Behind the mast of a wrapping robot, an energy chain follows a lift. Its standing leg needs something straight to lie on and to be fixed to.

Sizes go from the mast's centreline to the left, up from the floor, and back from the face of a 1.5 mm cover sheet. The chain is 36 wide and 23 deep, centred at 52. Its end bracket has M5 screws at heights 1,722 and 1,742 and reaches down to 1,710. The leg runs up from there. M5 × 12 screws come through the cover at 48, at heights 1,790, 2,190 and 2,590.

Other screw heads stand 2.8 off the cover at 70. The lift's ribs pass at 27, a rail begins at 90, and the lift's plate passes 52 back. A stop bracket starts at 2,637, and its screw heads, also at 70, stand 12.4 off the cover. With the lift at its top, the leg runs up to 2,694, over the lower of these heads. The load is only chain and cables. We make 300 a year.

The bar carries little but must be straight and easy to tap. A length of 25 × 15 mm flat bar in 6061-T6 is sawn, drilled and used without a coating, since it stays dry.

The 15 mm thickness lifts the chain over the neighbouring screw heads, with 2.6 to spare at the stop bracket's. Bar and chain together stand 38 mm back, so the lift's plate passes with 14 to spare. Placed from 35.5 to 60.5, the bar clears the moving ribs by 8.5.

It is 917 mm long, from the bottom of the chain's bracket to 10 below the stop bracket. All five holes are tapped M5 right through: three for the cover screws, which find 10 mm of thread, and two for the chain's bracket, set 4 to the side because the chain is centred there.

CAD program (CadQuery, mm):

```python
"""Drag bar."""

import cadquery as cq

PLATE = 6.35
LIFT_RANGE = (-8, 1842)
TONGUE_Z = 705
TONGUE_H = 63.5
STOP_Z = (TONGUE_Z - PLATE + LIFT_RANGE[0] - 20, TONGUE_Z + TONGUE_H + PLATE + LIFT_RANGE[1] + 20)
DRAG_END_L = 50
DRAG_END_SCREWS = (-38, -18)
DRAG_X = 52
DRAG_FIXED_Z = 1760
DRAG_BAR_X = 48
DRAG_BAR_T = 15
DRAG_BAR_SCREWS = [(DRAG_BAR_X, z) for z in (1790, 2190, 2590)]

foot = DRAG_FIXED_Z - DRAG_END_L
holes = (
    cq.Workplane("XZ")
    .pushPoints(DRAG_BAR_SCREWS + [(DRAG_X, DRAG_FIXED_Z + z) for z in DRAG_END_SCREWS])
    .circle(5 / 2)
    .extrude(-DRAG_BAR_T)
)

result = (
    cq.Workplane("XY", origin=(DRAG_BAR_X, DRAG_BAR_T / 2, foot))
    .box(25, DRAG_BAR_T, STOP_Z[1] - 10 - foot, centered=(True, True, False))
    .cut(holes)
)
```
